Where the power leads leave a servo motor, an insulating piece must guide them through the aluminium body and carry the seal and the outer cap. Take the body's flat side as datum, heights outward: four 2.2 mm leads stand in a row at 4 mm pitch, three of them pass a slot in the wall 12.2 × 4.2 mm and at least 3 mm deep, centred at −2 mm along the row, and the fourth, at +6 mm, ends in an earth pin with a barrel 3 mm across and 5 mm high. A 3 mm rubber bush with a cone round each lead, 3.6 mm at its base and 1 mm long, lies on the holder's outer end and is to be squeezed by a fifth under the cap's ceiling at 11.5 mm; the cap is 17.6 × 7.2 mm inside and has catch windows 2.4 mm wide at ±5.5 mm along the row, starting 5.5 mm up. The wall may reach 100 °C, and 50,000 are needed yearly.

Live leads in a warm metal wall call for a flame-retardant plastic that keeps its shape, so this is moulded in PBT-GF30 V0 and bonded to the body.

- A spigot 4.1 mm wide and 3 mm deep enters the slot and holds the phase leads in its middle, clear of the metal.
- The block is 17.4 × 7 mm, which leaves the cap 0.1 mm a side. At 9.1 mm high it leaves 2.4 mm for the 3 mm bush, the squeeze that is asked for.
- The lead holes are 2.4 mm and open into cones 1.2 mm deep. The bush's cones wedge into these and tighten round the leads.
- A pocket 5.2 mm deep takes the earth pin's barrel.
- Four barbs stand out 0.5 mm. They slope on the outer side, where the cap slides on, and are square below, where it catches. Two mould slides form them.

The model, in CadQuery:

```python
"""Lead holder. z = 0 is the face that is bonded to the body; its spigot lines the window, and a pocket takes the earth pin's barrel."""

import cadquery as cq

DRAFT = 1  # degrees; the block's outer walls take half of it
FRAME = 60
LEAD_HOLE = 2.4
LEAD_PITCH = 4
WINDOW_W, WINDOW_PLAY, WINDOW_IN = 4.2, 0.1, 3  # the phase leads' way through the body, which the holder lines
EARTH_BARREL_D = 3
EARTH_BARREL_L = 5
HOLDER_X, HOLDER_W, HOLDER_T, HOLDER_H = FRAME / 2, 17.4, 7, 9.1
BARB_AT, BARB_W, BARB_H, BARB_OUT, BARB_X = 5.5, 2, 1.8, 0.5, 35.5
GLAND_D, GLAND_H = 3.6, 1.2  # seats for the bush's cones, which the cap wedges tight round the leads
LEAD_Y = {name: (k - 1.5) * LEAD_PITCH for k, name in enumerate(("V", "W", "U", "PE"))}
WINDOW_Y, WINDOW_L = LEAD_Y["W"], 2 * LEAD_PITCH

face, catch, neck = HOLDER_T / 2 - 0.2, BARB_X - HOLDER_X, HOLDER_H - GLAND_H

block = cq.Sketch().rect(HOLDER_W, HOLDER_T).vertices().fillet(0.6).reset()
holder = cq.Workplane("XY").placeSketch(block).extrude(HOLDER_H, taper=DRAFT / 2)

window = WINDOW_W - WINDOW_PLAY
spigot = cq.Workplane("XY").center(WINDOW_Y, 0).slot2D(WINDOW_L + window, window).extrude(-WINDOW_IN)
holder = holder.union(spigot)

for side in (1, -1):
    barb = [
        (side * face, catch),
        (side * (HOLDER_T / 2 + BARB_OUT), catch),
        (side * (HOLDER_T / 2 + BARB_OUT), catch + 0.4),
        (side * face, catch + BARB_H),
    ]
    for x in (BARB_AT, -BARB_AT):
        holder = holder.union(
            cq.Workplane("YZ", origin=(x, 0, 0)).polyline(barb).close().extrude(BARB_W / 2, both=True)
        )

lead = (
    cq.Workplane("XZ")
    .polyline([
        (0, -WINDOW_IN),
        (LEAD_HOLE / 2 - 0.05, -WINDOW_IN),
        (LEAD_HOLE / 2 + 0.05, neck),
        (GLAND_D / 2, HOLDER_H),
        (0, HOLDER_H),
    ])
    .close()
    .revolve(360, (0, 0), (0, 1))
)
for y in LEAD_Y.values():
    holder = holder.cut(lead.translate((y, 0, 0)))

earth = cq.Solid.makeCone(
    EARTH_BARREL_D / 2 + 0.15,
    EARTH_BARREL_D / 2 + 0.1,
    EARTH_BARREL_L + 0.2,
    pnt=cq.Vector(LEAD_Y["PE"], 0, 0),
)
holder = holder.cut(cq.Workplane(obj=earth))

result = holder
```
